This part closes the drive end of an 86 mm servo motor and bolts it to the machine. Distances run rearward from the mounting face; y is up, and x is to the right seen from the rear.

- Machine: pilot 80 h7, 3 mm high; four M6 on a 100 circle at 45°; flange 86 square.
- Housing: starts at 9, bore 79 (0/-0.02), M4 threads at (-24.5, 38.5) and its three quarter turns. Those screws' heads may not stand above the mounting face. The joint is sealed with 1.5 mm cord.
- Bearing: 47 x 14, from 9 to 23, clamped from behind by a 2 mm plate with three M3x12 screws on a 53.5 circle, the first at the top.
- Shaft seal: 28 x 4, from 2 to 6, changed from the front. The shaft is 20 across there. Behind the seal it carries a snap ring, 22.7 across, from 7.8 to 9, which goes on from the front through the seal's seat and opens to 23.5 on its way.

The bearing brings 440 N radially and 228 N of thrust; the motor's torque peaks at 8.78 N m. IP65, 20,000 a year.

Bearing, seal, pilot and housing must share one axis, and 20,000 a year pays for a die. So I cast it in A380 with 0.5 mm of stock on the seats, and turn those.

The die parts at the flange's back. The web is 3.5 mm; a bearing hub, four ribs and cored pockets keep heavy lumps out of the casting. The spigot is 78.97 across and 5 long, and its groove leaves 1.2 mm for the 1.5 cord, a squeeze of 20%.

The bearing sits against a shoulder of 42 bore. The hub stops at 22.8, 0.2 short of the back of a full-width bearing, so that the plate grips the bearing and not the hub. Only 0.1 short would be too little: a bearing of this size may be 0.12 narrow, and would then lie 0.02 below the hub, loose under the plate. At 22.8 the narrowest bearing still stands 0.08 proud. The seal's 28 seat lies behind a 29 mm nose bore, which lets it in from the front.

M4 heads are 4 high, so their notches are 4.2 deep. The M3 threads start 13 behind the face and run out through 3.2 holes; thread locker must seal them. Paint goes on before turning, and stays in the dished front.

The part in CadQuery (millimetres):

```python
"""Front shield."""

import math
import cadquery as cq

FRAME, LOBE, RELIEF = 86, 29, 33  # across the flats, half a flat, where the corner relief's slope starts
LOBE_R, RELIEF_R = 2, 1
FLANGE_T, FLANGE_R = 8, 7.5
HOUSING_AT = 9
PORT_X, PORT_Y = 24.5, 38.5  # a screw in every second one of the eight lobes
NOTCH_W, NOTCH_DEPTH = 8.5, 4.2
CLEAR = {2.2: 2.6, 3: 3.4, 4: 4.5}
LEAD_IN, STOCK = 0.5, 0.5
PILOT_D, PILOT_H, BOLT_CIRCLE, BOLT_D = 80, 3, 100, 6.6
RIM_BORE, NOSE_D, NOSE_BORE = 74.5, 34, 29
LEDGE_W, LEDGE_H, LEDGE_R = 3, 1.2, 0.5  # a step inside the rim, and another round the nose
RETAINER_CIRCLE, RETAINER_ANGLE, FACE_HOLE_D = 53.5, 90, 3.2
FACE_HOLE_DEPTH = 13
WEB, RIB, FOOT_R = 3.5, 2.5, 0.8
SPIGOT_L = 5
FRONT_SPIGOT_D = 79
FRONT_POCKET_D = 74
SPIGOT_PLAY = 0.03
GROOVE_FROM = 1.4
GROOVE_W = 2
GROOVE_DEPTH = 1.2
SEAL_D, SEAL_W, SEAL_AT, SEAL_STOP_BORE, SEAL_BOSS_AT = 28, 4, 2, 25, 7
FRONT_BEARING, FRONT_BEARING_AT = (20, 28.6, 47, 14), 9  # 6204: bore, inner ring, outside, width
FRONT_HUB_D, SHOULDER_BORE, SEAL_BOSS_D, BOSS_D = 53, 42, 35.5, 6
CORE_RIM = 1.6
CORE_BRIDGE = 16
RETAINER_AT = FRONT_BEARING_AT + FRONT_BEARING[3]
FRONT_HUB_AT = RETAINER_AT - 0.2  # short of the outer ring, which may be 0.12 narrow, so that the retainer always grips it


def polar(radius, angle):
    return radius * math.cos(math.radians(angle)), radius * math.sin(math.radians(angle))


def turned(point, angle):
    c, s = polar(1, angle)
    return point[0] * c - point[1] * s, point[0] * s + point[1] * c


def circle_of(radius, count, first=0):
    return [polar(radius, first + 360 * k / count) for k in range(count)]


def four_times(points):
    return [turned(p, 90 * k) for k in range(4) for p in points]


def level(z):
    return cq.Workplane("XY", origin=(0, 0, z))


TIE_PORTS = four_times([(-PORT_X, PORT_Y)])
RETAINER_SCREWS = circle_of(RETAINER_CIRCLE / 2, 3, RETAINER_ANGLE)


def frame_outline():
    """The housing's outline, a square with relieved corners."""
    points = four_times([(FRAME / 2, LOBE), (RELIEF, LOBE), (LOBE, RELIEF), (LOBE, FRAME / 2)])
    outline = cq.Wire.makePolygon([cq.Vector(x, y, 0) for x, y in points], close=True)
    outline = outline.fillet2D(LOBE_R, [v for v in outline.Vertices() if max(abs(v.X), abs(v.Y)) > RELIEF + 1])
    return outline.fillet2D(RELIEF_R, [v for v in outline.Vertices() if abs(math.hypot(v.X, v.Y) - math.hypot(LOBE, RELIEF)) < 0.01])


def revolved(profile):
    """A solid of revolution about z from (diameter, z) points."""
    return cq.Workplane("XZ").polyline([(d / 2, z) for d, z in profile]).close().revolve(360, (0, 0, 0), (0, 1, 0))


def revolved_round(points, corners, radius):
    """A solid of revolution about z from (radius, z) points, with those corners rounded."""
    outline = cq.Wire.makePolygon([cq.Vector(x, 0, z) for x, z in points], close=True)
    outline = outline.fillet2D(radius, [v for v in outline.Vertices() if any(math.dist((v.X, v.Z), c) < 0.01 for c in corners)])
    return cq.Workplane("XZ").add(outline).toPending().revolve(360, (0, 0, 0), (0, 1, 0))


def drilled(size, depth):
    """A blind drilled hole down from z = 0, with the drill's point."""
    return revolved([(0, 0), (size, 0), (size, -depth), (0, -depth - 0.3 * size)])


def cast_boss(d, top, draft):
    """A boss of that diameter at its top, which stands on a shield's web with a rounded foot."""
    foot = d / 2 + (top - WEB) * math.tan(math.radians(draft))
    points = [(0, WEB - 1), (foot + 1, WEB - 1), (foot + 1, WEB), (foot, WEB), (d / 2, top), (0, top)]
    return revolved_round(points, [(foot, WEB)], FOOT_R)


def spigot_profile(bore, root, way):
    """(diameter, z) of a spigot for that bore from its root to its tip, with the O-ring's groove and a lead-in."""
    d, floor = bore - SPIGOT_PLAY, bore - 2 * GROOVE_DEPTH
    steps = [(d, 0), (d, GROOVE_FROM), (floor, GROOVE_FROM), (floor, GROOVE_FROM + GROOVE_W), (d, GROOVE_FROM + GROOVE_W), (d, SPIGOT_L - LEAD_IN), (d - 2 * LEAD_IN, SPIGOT_L)]
    return [(size, root + way * z) for size, z in steps]


PILOT_PROFILE = [(PILOT_D - 0.01, 0), (PILOT_D - 0.01, 0.3 - PILOT_H), (PILOT_D - 0.6, -PILOT_H)]
FRONT_BORE_PROFILE = [(FRONT_BEARING[2] + 2 * LEAD_IN, FRONT_HUB_AT), (FRONT_BEARING[2], FRONT_HUB_AT - LEAD_IN), (FRONT_BEARING[2], FRONT_BEARING_AT), (SHOULDER_BORE, FRONT_BEARING_AT),
                      (SHOULDER_BORE, SEAL_BOSS_AT), (SEAL_STOP_BORE, SEAL_BOSS_AT)]
SEAL_BORE_PROFILE = [(SEAL_STOP_BORE, SEAL_AT + SEAL_W), (SEAL_D, SEAL_AT + SEAL_W), (SEAL_D, SEAL_AT + LEAD_IN), (NOSE_BORE, SEAL_AT), (NOSE_BORE, -PILOT_H)]  # the seal goes in from outside


def flange_cores():
    """Two pockets in one quarter of the flange, between the spigot and the housing's outline."""
    top, depth = HOUSING_AT + STOCK, HOUSING_AT - WEB
    middle = (CORE_BRIDGE + FRAME) / 2
    pockets = (
        cq.Sketch()
        .face(frame_outline().offset2D(-CORE_RIM)[0])
        .push([(-middle, middle)])
        .rect(FRAME, FRAME, mode="i")
        .reset()
        .circle(FRONT_SPIGOT_D / 2 + STOCK + 0.2, mode="s")
        .push([TIE_PORTS[0]])
        .circle(NOTCH_W / 2 + CORE_RIM + 0.5, mode="s")
        .reset()
        .clean()
    )
    cores = []
    for pocket in pockets:
        mouth = pocket.outerWire()
        floor = mouth.offset2D(-depth * math.tan(math.radians(3)), "intersection")[0]
        cores.append(cq.Solid.makeLoft([mouth.moved(cq.Location((0, 0, top))), floor.moved(cq.Location((0, 0, top - depth)))]))
    return cores


def front_casting():
    """The die casting, with stock on the faces that are turned. The die parts at the flange's back."""
    flange = cq.Sketch().rect(FRAME + 0.1, FRAME + 0.1).vertices().fillet(FLANGE_R).reset()
    casting = (
        level(FLANGE_T)
        .placeSketch(flange)
        .extrude(-FLANGE_T - STOCK, taper=1)
        .union(cq.Workplane("XY").add(frame_outline()).toPending().extrude(HOUSING_AT - FLANGE_T + STOCK).translate((0, 0, FLANGE_T)))
        .union(level(-STOCK).circle(PILOT_D / 2 + STOCK).extrude(-PILOT_H, taper=2))
        .union(level(HOUSING_AT + STOCK).circle(FRONT_SPIGOT_D / 2 + STOCK + 0.1).extrude(SPIGOT_L - STOCK, taper=2))
    )
    # Dished face between the pilot's rim and the nose, with a ledge along each
    nose, rim = NOSE_D / 2, RIM_BORE / 2
    dish = [(nose - 0.1, -PILOT_H - 1), (rim + 0.1, -PILOT_H - 1), (rim - 0.1, -LEDGE_H), (rim - LEDGE_W + 0.1, -LEDGE_H), (rim - LEDGE_W - 0.1, 0),
            (nose + LEDGE_W + 0.2, 0), (nose + LEDGE_W, -LEDGE_H), (nose + 0.1, -LEDGE_H)]
    casting = casting.cut(revolved_round(dish, dish[2:], LEDGE_R))
    # Pocket, bearing hub, screw bosses and ribs
    pocket = [(FRONT_HUB_D / 2 - 1, WEB), (FRONT_POCKET_D / 2 - 0.5, WEB), (FRONT_POCKET_D / 2, HOUSING_AT + SPIGOT_L), (FRONT_HUB_D / 2 - 1, HOUSING_AT + SPIGOT_L)]
    casting = casting.cut(revolved_round(pocket, [pocket[1]], 1.5))
    casting = casting.union(cast_boss(FRONT_HUB_D, RETAINER_AT + STOCK, 2))
    boss = cast_boss(BOSS_D, RETAINER_AT + STOCK, 2)
    for x, y in RETAINER_SCREWS:
        casting = casting.union(boss.translate((x, y, 0)))
    casting = casting.union(
        level(WEB - 1)
        .polarArray((FRONT_HUB_D + FRONT_POCKET_D) / 4, 45, 360, 4)
        .rect((FRONT_POCKET_D - FRONT_HUB_D) / 2 + 2, RIB + 0.4)
        .extrude(HOUSING_AT, taper=3)
    )
    # Cored bores, and a groove between the seal's boss and the hub
    core, boss_top, seal = FRONT_BEARING[2] - 2 * STOCK, SEAL_BOSS_AT + STOCK, SEAL_AT + SEAL_W - STOCK
    bores = [(d / 2, z) for d, z in (
        (0, RETAINER_AT + 1), (core + 0.4, RETAINER_AT + 1), (core - 0.6, FRONT_BEARING_AT + STOCK), (SHOULDER_BORE - 0.4, FRONT_BEARING_AT + STOCK), (SHOULDER_BORE - 1.2, WEB), (SEAL_BOSS_D, WEB),
        (SEAL_BOSS_D - 0.7, boss_top), (SEAL_STOP_BORE - 0.8, boss_top), (SEAL_STOP_BORE - 1, seal), (SEAL_D - 1, seal), (SEAL_D, -PILOT_H - 1), (0, -PILOT_H - 1))]
    casting = casting.cut(revolved_round(bores, bores[4:6], 0.8))
    # The heavy places under the housing's face are cored out
    for pocket_core in flange_cores():
        for k in range(4):
            casting = casting.cut(cq.Workplane(obj=pocket_core).rotate((0, 0, 0), (0, 0, 1), 90 * k))
    return casting


far, tip = 2 * FRAME, HOUSING_AT + SPIGOT_L
part = (
    front_casting()
    .cut(revolved([(far, 0), *PILOT_PROFILE, (0, -PILOT_H), (0, -PILOT_H - 2), (far, -PILOT_H - 2)]))
    .cut(revolved([(far, HOUSING_AT), *spigot_profile(FRONT_SPIGOT_D, HOUSING_AT, 1), (far, tip)]))
    .cut(revolved([(0, RETAINER_AT + 1), (far, RETAINER_AT + 1), (far, FRONT_HUB_AT), *FRONT_BORE_PROFILE, *SEAL_BORE_PROFILE, (0, -PILOT_H)]))
)

# Room for a screw head in four lobes, open to the flat
port_x, port_y = TIE_PORTS[0]
notch = (
    cq.Workplane("XY")
    .moveTo(port_x - NOTCH_W / 2, port_y)
    .threePointArc((port_x, port_y - NOTCH_W / 2), (port_x + NOTCH_W / 2, port_y))
    .lineTo(port_x + NOTCH_W / 2, port_y + NOTCH_W)
    .lineTo(port_x - NOTCH_W / 2, port_y + NOTCH_W)
    .close()
    .extrude(NOTCH_DEPTH)
)
for k in range(4):
    part = part.cut(notch.rotate((0, 0, 0), (0, 0, 1), 90 * k))

part = part.cut(level(-PILOT_H).polarArray(BOLT_CIRCLE / 2, 45, 360, 4).circle(BOLT_D / 2).extrude(PILOT_H + RETAINER_AT))
part = part.cut(level(0).pushPoints(TIE_PORTS).circle(CLEAR[4] / 2).extrude(HOUSING_AT))
face_hole = drilled(FACE_HOLE_D, FACE_HOLE_DEPTH).rotate((0, 0, 0), (1, 0, 0), 180)
for x, y in RETAINER_SCREWS:
    part = part.cut(face_hole.translate((x, y, 0)))
# on into the retainer's threads, which are sealed with thread locker
part = part.cut(level(-PILOT_H).pushPoints(RETAINER_SCREWS).circle(1.5).extrude(PILOT_H + RETAINER_AT))

result = part
```
